- Lower half of a slide-in battery case for a toy quadcopter; 200,000 a year.
- Datum: case's rear face, middle line and underside; x forward.
- Cell: 35 x 18 x 6.5 mm, its long edges rounded to 1.95 mm, 8.4 g, with 0.7 mm of foam ahead and above. Its 2 mm wide tabs leave forward at y = ±5.8, their upper face at z = 4.15.
- Contact board: 18 x 7 x 0.8 mm, lower corners chamfered 1.15 mm, upright, rear face at x = 38.1. Its 5.6 x 2.8 mm socket faces forward, centred at z = 5.8.
- Craft: floor rails 19.0 mm apart, tops at z = 0.7; bay 20.8 mm wide.
- Lid: underside at z = 7.95, with a 1.0 x 5.2 mm slot at x = 36.95; four hooks, 4 mm wide, at x = 13.5 and 29.5, catching 0.4 mm at z = 7.15.
- Tail cap: a window 3.7 mm wide in its floor, x = -3.7 to -5.4; the floor's top is at z = -0.1.
- A warm radio module lies below from x = 25 forward.
- A 1.5 m fall puts 0.12 J into the cell; its tabs must not take it.

Mass and snaps both point to PP, moulded with 0.75 mm walls. The tray is 43 x 20.4 mm. A keel 0.8 mm deep runs between the rails with 0.2 mm a side, so it steers the case, while the steps beside it rest on the rails.

A cross wall ahead of the cell takes the crash through the foam. It is notched for the tabs, and a 5 mm wide tenon on top reaches up into the lid for support. Ribs form slots for the contact board, and a notch in the front wall lets the socket drop in.

The lid's hooks catch in side windows. Those need a slide on each side of the mould. A tongue at the rear has a 0.5 mm barb, which snaps 0.4 mm into the cap's window, as the cap's floor lies 0.1 mm lower. The floor has 48 holes of 1.8 mm, all centred behind x = 25; over the warm module it stays closed but for the module's rear edge.

The part in CadQuery (millimetres):

```python
"""Battery tray, drawn from the craft's origin: the brief's datum is at x = -26.5, y = 0, z = 12.3 here."""

import math
import cadquery as cq

WALL = 0.8  # shells and battery case are PP: ABS fills only from 0.9, and would be too heavy
RIB = 0.8
DRAFT = 1.0
PLAY = 0.15  # a side, where one moulding sits in another
DOWN = -1
CASE_W, CASE_Z0, CASE_Z1, CASE_CORNER = 20.4, 12.3, 21, 1.4
CASE_X0 = -26.5
CASE_X1 = 16.5
CASE_WALL = 0.75
CASE_HOLE_D, CASE_HOLE_PITCH = 1.8, 2.9
KEEL_HALF, KEEL_H, BILGE = 9.3, 0.8, 1.35  # the tray's keel runs between the rails; the bilge is the chamfer inside its step
HOOK_X = (-13, 3)
HOOK_W = 4
CATCH_W, CATCH_BARB = 5, 0.5  # a tongue on the lid and one on the tray snap into the cap's third windows
CAP_WINDOW_W, CAP_WINDOWS = 3.7, [(-24, -25.6), (-26.4, -29.4), (-30.2, -31.9), (-32.7, -33.7)]  # the belly has the first three
CATCH_WINDOW = CAP_WINDOWS[2]
CELL_L = 35
CELL_TAB_Y = 5.8
CELL_TAB_W = 2
CELL_TAB_Z = 3.4
TAPE_SQUEEZED = 0.7
TENON_W = 5  # the cell's stop reaches into the lid, which props it
CONTACT_X = 11.6
CONTACT_T = 0.8
CONTACT_RIB_Y = 8.1
CONTACT_RIB_H = 6
PIN_Z = 18.1
SOCKET_W = 5.6
SOCKET_H = 2.8
WIFI_X0 = -1.5


def tan(degrees):
    return math.tan(math.radians(degrees))


def across(x):
    return cq.Workplane("YZ", origin=(x, 0, 0))


def rib(x, outline, free_z, root_z):
    """A rib of the given outline in an upright plane: drafted from its free edge to its root."""
    half = RIB / 2 + abs(root_z - free_z) * tan(DRAFT * 0.6)
    body = (
        cq.Workplane("XZ", origin=(x, 0, 0))
        .polyline([(-RIB / 2, free_z), (RIB / 2, free_z), (half, root_z), (-half, root_z)])
        .close()
        .extrude(CASE_W, both=True)
    )
    return body.intersect(across(x).polyline(outline).close().extrude(WALL, both=True))


CASE_L, CASE_MID, CASE_FLOOR, CASE_SPLIT = CASE_X1 - CASE_X0, (CASE_X0 + CASE_X1) / 2, CASE_Z0 + CASE_WALL, CASE_Z1 - CASE_WALL
CASE_HOLES = [(CASE_X0 + 3.2 + (k + row % 2 / 2) * CASE_HOLE_PITCH, (row - 2.5) * CASE_HOLE_PITCH) for row in range(6) for k in range(11)]
CELL_X0 = CASE_X0 + CASE_WALL + 0.1
STOP_X = CELL_X0 + CELL_L + TAPE_SQUEEZED + RIB / 2  # the wall ahead of the cell
HOOK_CATCH = CASE_SPLIT - CASE_WALL - 0.05


def case_plan(z, wall=0, width=CASE_W):
    plan = cq.Sketch().rect(CASE_L - 2 * wall, width - 2 * wall).vertices().fillet(CASE_CORNER - wall)
    return cq.Workplane("XY", origin=(CASE_MID, 0, z)).placeSketch(plan)


def catch(face, side):
    """The tongue that carries the lid or the tray's floor on into the cap, and its square barb."""
    back, hook, tip = face - side * CASE_WALL, CATCH_WINDOW[0] - 0.1, CATCH_WINDOW[1] + 0.1
    tongue = (
        cq.Workplane("XZ")
        .polyline([(CASE_X0 + CASE_WALL, face), (tip, face), (tip, back), (CASE_X0 + CASE_WALL, back)])
        .close()
        .extrude(CATCH_W / 2, both=True)
    )
    barb = (
        cq.Workplane("XZ")
        .polyline([(hook, face), (hook, face + side * CATCH_BARB), (hook - 0.5, face + side * CATCH_BARB), (tip, face)])
        .close()
        .extrude(CAP_WINDOW_W / 2 - PLAY, both=True)
    )
    return tongue.union(barb)


def cell_stop():
    """The wall that takes the cell in a crash: notched for its tabs, and with a tenon that the lid props."""
    top, sill, side = CASE_SPLIT - 0.1, CASE_FLOOR + CELL_TAB_Z - 0.4, CASE_W / 2 - CASE_WALL / 2
    near, far = (CELL_TAB_Y + s * (CELL_TAB_W / 2 + 0.3) for s in (-1, 1))
    left = [(side - BILGE, CASE_FLOOR), (side, CASE_FLOOR + BILGE), (side, top), (far + 0.05, top), (far, sill), (near, sill), (near - 0.05, top), (TENON_W / 2, top), (TENON_W / 2 - 0.1, CASE_Z1 - 0.05)]
    return rib(STOP_X, left + [(-y, z) for y, z in reversed(left)], CASE_Z1, CASE_FLOOR)


def hook_windows():
    return (
        cq.Workplane("XY", origin=(0, 0, HOOK_CATCH + 0.05 - 1))
        .pushPoints([(x, s * CASE_W / 2) for x in HOOK_X for s in (1, -1)])
        .box(HOOK_W + 2 * PLAY, 2 * CASE_WALL + 0.4, 1, centered=(True, True, False))
    )


draft, step = DRAFT * 0.6, CASE_Z0 + KEEL_H
lean, flat = (CASE_SPLIT - step) * tan(draft), CASE_W / 2 - CASE_WALL - BILGE

bilges = (
    across(CASE_X0)
    .polyline([(-flat, CASE_FLOOR), (flat, CASE_FLOOR), (flat + CASE_W, CASE_FLOOR + CASE_W), (-flat - CASE_W, CASE_FLOOR + CASE_W)])
    .close()
    .extrude(CASE_L)
)
# slots for the contact board
contact_ribs = (
    cq.Workplane("XY", origin=(CONTACT_X + CONTACT_T / 2, 0, CASE_FLOOR))
    .rarray(CONTACT_T + RIB + 2 * PLAY + 0.1, CONTACT_RIB_Y + CASE_W / 2, 2, 2)
    .rect(RIB + 0.13, CASE_W / 2 - CONTACT_RIB_Y)
    .extrude(CONTACT_RIB_H, taper=draft)
)
hollow = (
    case_plan(CASE_SPLIT, CASE_WALL)
    .extrude(CASE_FLOOR - CASE_SPLIT, taper=draft)
    .intersect(bilges)
    .cut(contact_ribs)
)

keel = case_plan(step, lean + 0.01, 2 * (KEEL_HALF + lean)).extrude(-KEEL_H)
tray = (
    case_plan(CASE_SPLIT)
    .extrude(step - CASE_SPLIT, taper=draft)
    .union(keel)
    .faces("<Z")
    .edges()
    .chamfer(0.3)  # lead-in to the bay
    .cut(hollow)
    .union(cell_stop())
    .union(catch(CASE_Z0, DOWN))
)

# over the tongue the wall is drafted toward the rim
tray = tray.union(
    cq.Workplane("XZ")
    .polyline([(CASE_X0 - 0.12, CASE_FLOOR), (CASE_X0 + lean + 0.1, CASE_FLOOR), (CASE_X0 + 0.1, CASE_SPLIT), (CASE_X0 - 0.02, CASE_SPLIT)])
    .close()
    .extrude(CATCH_W / 2, both=True)
)

# notch for the socket
half, sill = SOCKET_W / 2 + PLAY, PIN_Z - SOCKET_H / 2 - PLAY
tray = tray.cut(
    across(CASE_X1)
    .polyline([(-half, sill), (half, sill), (half + 0.1, CASE_Z1), (-half - 0.1, CASE_Z1)])
    .close()
    .extrude(-2 * CASE_WALL)
)
tray = tray.cut(hook_windows())

# the floor is shut over the warm Wi-Fi module
tray = tray.cut(
    cq.Workplane("XY", origin=(0, 0, CASE_Z0))
    .pushPoints([at for at in CASE_HOLES if at[0] < WIFI_X0])
    .circle(CASE_HOLE_D / 2)
    .extrude(1.5 * CASE_WALL, both=True)
)

result = tray
```
